Each arm of our palm-size robot gets a round shoulder cover that hides the joint and turns with the arm. Take the shoulder axis as datum, with 0 at the pad's open rim and plus pointing outward.

The torso's face stands at -1.9 mm, and the pad must not rub on it. The arm's root lies across the axis from 2.4 to 6.4 mm. It is 4.8 mm wide with a round end, and leaves to one side. A round boss, 8 mm across, comes from the torso and wraps the root up to 5.7 mm. From its middle a stub 1.85 mm square runs on to 9 mm and has to key the pad.

Children will grip the pad and pull outward; the toy test is 67 N. Two per robot makes 400,000 a year.

Glue alone shouldn't hold the pad to the arm. The arm therefore enters sideways through a closed window, 5 mm wide and 4.2 mm high. A band 2.2 mm high stays below it, so the pad hooks behind the arm, but on that side only, about 5 mm off the axis. That holds a pull near the window. A straight pull tips the pad about the band, and then the cement between post and arm has to carry all 67 N: about 11 MPa on the 6 mm² or so that the arm's rounded edges leave flat there. So for a straight pull the pad still hangs on glue. The arm itself is held in its boss by cement alone, so the 67 N pull is still to be tested. To take both off the glue, the square hole must go right through the pad's outer face, and the stub must be made longer and its end melted over into a head there. The stub's 3.4 mm² then carries 67 N at 20 MPa, about half of what ABS bears.

The barrel is 12.6 mm across at the rim, 7.2 at the end and 10.4 long. It narrows all the way, so it leaves the mould easily; one slide makes the window. It is ABS, like the arm, so that solvent cement welds the two.

Inside, the wall is 1.2 mm at the rim, and the hollow clears the 8 mm boss. A short central post comes down to the arm's outer face at 6.4 mm and gives the cement a flat seat. A 2 mm square hole through it takes the stub and ends at 9.2 mm, under a closed outer face.

The model, in CadQuery:

```python
"""Shoulder pad."""

import cadquery as cq

WALL = 1.2
PLAY = 0.1
UP = (True, True, False)
PAD_D, PAD_MID_D, PAD_END_D, PAD_L = 12.6, 11.2, 7.2, 10.4
PAD_HOLLOW = 7.6
STUB_W = 2
STUB_END = 9
ARM_IN = 2.4
ARM_T = 4
ARM_W = 4.8

outline = (
    cq.Workplane("XY")
    .moveTo(PAD_D / 2, 0)
    .threePointArc((PAD_MID_D / 2, 0.55 * PAD_L), (PAD_END_D / 2, PAD_L))
    .lineTo(0, PAD_L)
    .lineTo(0, ARM_IN + ARM_T)
    .lineTo(ARM_W / 2 - 0.3, ARM_IN + ARM_T)
    .lineTo(ARM_W / 2 - 0.2, PAD_HOLLOW)
    .lineTo(3.8, PAD_HOLLOW)
    .radiusArc((PAD_D / 2 - WALL, 0), 28)
    .close()
)
section = cq.Sketch().face(outline.val()).vertices(">X or (>Y exc <X)").fillet(0.45).reset()

pad = cq.Workplane("XZ").placeSketch(section).revolve(360, (0, 0, 0), (0, 1, 0))

# window for the arm
window = (
    cq.Workplane("XY")
    .box(PAD_D - ARM_W, ARM_W + 2 * PLAY, ARM_T + 2 * PLAY, centered=UP)
    .translate((PAD_D / 2, 0, ARM_IN - 2 * PLAY))
)
stub = cq.Workplane("XY").box(STUB_W, STUB_W, STUB_END + 0.2, centered=UP)

result = pad.cut(window).cut(stub)
```
